Four guide wheels on a solar-row cleaning robot each turn with a short shaft that overhangs its bearings. The two 6002 bearings (bore 15, width 9, inner ring about 20 outside) have a 12 mm spacer between them, so they take 30 mm of shaft; the wheel's hub, 30 mm long with a 15 mm bore and a keyway for a 5 × 5 × 20 key, follows on one side and must not rub on the nearer bearing's seal or outer ring. The frame presses on the wheel with up to 180 N, at worst 45 mm from the middle of the nearer bearing, in dust and dew; wheels are changed in the field, and the yearly need is 4,000.

Dew rules out plain steel, so this is stainless 303, turned from bar, keyed on the mill and passivated.

The bearings' part is 15.01 mm, a light press in the inner rings. The hub's part is 14.96 mm, so the wheel slides off by hand. Between them a collar 1 mm thick keeps the hub off the bearing's seal; at 19 mm across it touches only the inner ring.

A circlip groove at each end, 14.3 mm across and 1.1 mm wide, holds the bearings on one side and the wheel on the other. Taking off one ring frees the wheel and leaves the bearings alone. Beyond each groove about 2 mm of shaft back up the ring.

The worst load gives 180 × 45 = 8.1 N m, or about 25 MPa in a 15 mm shaft. At the 3 mm deep keyway it is much the same, because the moment is smaller there. The whole shaft is 67 mm long.

CAD program (build123d, mm):

```python
"""Edge axle."""

from build123d import *

WHEEL_Y = -2
BOSS_L = 30
ROD_GRIP, ROD_FREE = 30, 34  # only for the longer axles of the robot's driven wheels, not for this one
PLATE_IN = -24
HOUSING_L = 30
FLANGE_T = 7
NOSE = 1
AXLE_D = 15
STUB_D = 12
JOURNAL = 0.01
ROD_PLAY = 0.25
COLLAR_D = 19
EDGE_COLLAR = 1
AXLE_END = 3
SLIP = 0.04
WHEEL_KEY = (5, 20)
MOTOR_KEY = (4, 20)
KEY_DEPTH = {4: 2.5, 5: 3}
CIRCLIP = {15: (14.3, 1.1, 1, 3.6, 2.2, 1.7, 3.3), 40: (37.5, 1.85, 1.75, 6, 4.4, 2.5, 5.6)}  # DIN 471: groove, its width, ring, lug, band, eye, gap
COLLAR = WHEEL_Y - (PLATE_IN + FLANGE_T + NOSE)
ROD_SPIGOT, ROD_Y = ROD_FREE + ROD_GRIP, WHEEL_Y + BOSS_L + ROD_FREE
ROD_PIN_Y = ROD_Y + ROD_GRIP / 2
LEAD = 0.5  # lead-in chamfer
PIN_D = 5
X = Vector(1, 0, 0)
Z = Vector(0, 0, 1)


def spot(point, z_dir=Z, x_dir=None):
    """A place whose z points along z_dir."""
    z_dir = Vector(z_dir).normalized()
    x_dir = Vector(x_dir or (X if abs(z_dir.Z) > 0.7 else Z))
    return Plane(point, x_dir - z_dir * x_dir.dot(z_dir), z_dir).location


def holes(places, d, reach=6):
    """Holes along the z of each place, through a wall."""
    with Locations(*places):
        Cylinder(d / 2, 2 * reach, mode=Mode.SUBTRACT)


def turned(outline):
    """A body of revolution about z, from (diameter, z) corners."""
    with BuildSketch(Plane.XZ) as section:
        Polygon(*[(d / 2, z) for d, z in outline], align=None)
    revolve(section.sketch, Axis.Z)


def circlip_groove(d, z):
    groove, width = CIRCLIP[d][:2]
    turned([(groove, z), (d + 2, z), (d + 2, z + width), (groove, z + width)])


def grooves(d, heights):
    with BuildPart() as rings:
        for z in heights:
            circlip_groove(d, z)
    add(rings.part, mode=Mode.SUBTRACT)


def key_place(d, z, key):
    """Where a key lies in its keyway on the +x side of a shaft."""
    return spot((d / 2 - KEY_DEPTH[key[0]], 0, z), X, Z)


def keyway(d, z, key):
    with BuildSketch(Plane(key_place(d, z, key))) as slot:
        SlotOverall(key[1], key[0])
    extrude(slot.sketch, d, mode=Mode.SUBTRACT)


def stub_key(stub):
    return MOTOR_KEY[0], stub - 3


def axle_outline(collar, stub, spigot):
    """z = 0 is the collar's face on the bearing; the wheel sits on the +z side."""
    seat, tail, tip = AXLE_D - SLIP, -HOUSING_L - AXLE_END, collar + BOSS_L + spigot
    start = [(STUB_D - SLIP - 2 * LEAD, tail - stub), (STUB_D - SLIP, tail - stub + LEAD), (STUB_D - SLIP, tail)] if stub else []
    end, step = AXLE_D - ROD_PLAY if spigot == ROD_SPIGOT else seat, collar + BOSS_L + AXLE_END
    middle = [(AXLE_D - 2 * LEAD, tail), (AXLE_D + JOURNAL, tail + LEAD), (AXLE_D + JOURNAL, 0), (COLLAR_D, 0), (COLLAR_D, collar), (seat, collar)]
    return start + middle + [(seat, step), (end, step + LEAD)] * (end < seat) + [(end, tip - LEAD), (end - 2 * LEAD, tip)]


def axle_grooves(collar):
    return -HOUSING_L - CIRCLIP[AXLE_D][1], collar + BOSS_L


def axle_keys(collar, stub):
    return [(AXLE_D, collar + BOSS_L / 2, WHEEL_KEY)] + [(STUB_D, -HOUSING_L - AXLE_END - stub / 2, stub_key(stub))] * bool(stub)


EDGE_AXLE = (EDGE_COLLAR, 0, AXLE_END)
AXLE_PIN_Z = COLLAR + ROD_PIN_Y - WHEEL_Y


def axle(collar, stub, spigot):
    outline = axle_outline(collar, stub, spigot)
    with BuildPart() as shaft:
        turned([(0, outline[0][1]), *outline, (0, outline[-1][1])])
        grooves(AXLE_D, axle_grooves(collar))
        for d, z, key in axle_keys(collar, stub):
            keyway(d, z, key)
        if spigot == ROD_SPIGOT:
            holes([spot((0, 0, AXLE_PIN_Z), X)], PIN_D, AXLE_D)
    return shaft.part


result = axle(*EDGE_AXLE)
```
